- Needed: 2,000 a year, for a wooden pull toy used by toddlers indoors.
- Job: joins the two front wheels, so that all three turn as one in the body.
- Datum: the toy's centre plane. The body's flanks are 13.5 mm either side. A 6.8 mm hole runs through both forelegs, which are parted by an 8.5 mm slot.
- Each wheel has a 6.0 mm bore, 13.5 mm long, starting 14.5 mm from the datum. Nothing may stick out beyond the wheels.
- Loads: 70 N outward at a wheel's rim, 13.5 mm from the axis; a twist of 0.34 N m on a wheel; 83 N up on each wheel when a child leans on the head.
- Humidity swells wood by up to 3%; the axle must still turn.

Rosewood dowel sanded to 5.95 mm slides into the wheel bores with 0.05 mm for glue, and keeps 0.85 mm of play in the body. Swelling takes only 0.18 mm of that.

The rim pull bends it most: 70 × 13.5 = 945 N mm, or 46 MPa at the wheel's inner face, about half of what the wood bears along its grain.

It is sawn 56 mm long, so both ends finish flush with the wheels. A 0.5 mm chamfer leads each end into its bore. Two grooves per end, 1.1 mm wide and 0.3 mm deep, hold glue that would otherwise be wiped off as the wheel goes on. The inner one ends 8 mm from the tip, well inside the wheel, so the highly bent section at the wheel's face keeps its full diameter.

The model, in FreeCAD:

```python
"""Front axle."""

import FreeCAD as App
import Part
from FreeCAD import Vector

THICK = 27
FRONT_W = 13.5
WHEEL_GAP = 1  # from wheel to flank
WHEEL_X = THICK / 2 + WHEEL_GAP
FRONT_BORE = 6
GLUE_PLAY = 0.05
FRONT_AXLE_D = FRONT_BORE - GLUE_PLAY
FRONT_AXLE_L = 2 * (WHEEL_X + FRONT_W)
LEAD_IN = 0.5  # chamfer on both ends
GROOVE_W, GROOVE_DEPTH, GROOVE_PITCH, GROOVES = 1.1, 0.3, 4, 2  # for glue, at each end of an axle
d = FRONT_AXLE_D
length = FRONT_AXLE_L

dowel = Part.makeCylinder(d / 2, length, Vector(0, 0, -length / 2))
dowel = dowel.makeChamfer(LEAD_IN, [e for e in dowel.Edges if isinstance(e.Curve, Part.Circle)])

grooves = []
for k in range(GROOVES):
    base = Vector(0, 0, length / 2 - GROOVE_PITCH * (k + 1))
    core = Part.makeCylinder(d / 2 - GROOVE_DEPTH, GROOVE_W, base)
    groove = Part.makeCylinder(d, GROOVE_W, base).cut(core)
    grooves += [groove, groove.mirror(Vector(0, 0, 0), Vector(0, 0, 1))]

result = dowel.cut(grooves)
Part.show(result)
```
